Four bare-ended leads run down a steel tube in ultra-high vacuum and plug onto feedthrough pins. Something must keep them and their sockets off the tube's wall.

- Tube bore: 16 mm. Datum: its axis.
- Leads: 1.5 mm thick, on a 7.9 mm square about the axis.
- On one side, ceramic beads of 2.5 mm outside diameter cover each lead. On the other, each lead carries a metal socket of 2.4 mm. Neither may slip past this part.
- Up to 40 V between leads, and from lead to tube.
- It is strung on the leads and slides into the tube with them.
- Gas in the closed end of the tube must be able to pump out past it.
- 250 °C bake; nothing that gives off gas.
- 80 a year, at two per product.

The job comes down to a perforated disk that insulates, so it is alumina, pressed and fired to shape.

At 15.7 mm across it has 0.15 mm a side in the tube: loose enough to slide in with the leads, close enough to centre them. The four lead holes are 1.7 mm. A 1.5 mm lead threads through easily, but the 2.5 mm beads and 2.4 mm sockets can't, so the disk is held between them.

The sockets then stand 1.2 mm off the steel, and still nearly 1 mm with all the play taken up. Without the disk a slightly bent lead could put its socket against the tube and short.

A 4 mm hole in the middle lets gas out of the closed end. It leaves 2.7 mm of ceramic to each lead hole, and 1.4 mm remains between those holes and the edge. The disk is 3 mm thick.

CAD program (FreeCAD, mm):

```python
"""Lead centrer."""

import FreeCAD as App
import Part
from FreeCAD import Vector

SHEET_PLAY = 0.2
PIN_PITCH = 7.9
CENTRER_D = 15.7
CENTRER_T = 3
CENTRER_VENT = 4
LEAD_D = 1.5
LEAD_Y = PIN_PITCH / 2
ROWS = (LEAD_Y, -LEAD_Y)
PINS = [(x, y) for x in ROWS for y in ROWS]


def holes(d, places):
    return [Part.makeCylinder(d / 2, 400, Vector(x, y, -200)) for x, y in places]


def make_tube(d, bore, length):
    tube = Part.makeCylinder(d / 2, length)
    if bore:
        tube = tube.cut(Part.makeCylinder(bore / 2, length))
    return tube


centrer = make_tube(CENTRER_D, CENTRER_VENT, CENTRER_T)
centrer = centrer.cut(holes(LEAD_D + SHEET_PLAY, PINS))

result = centrer
Part.show(result)
```
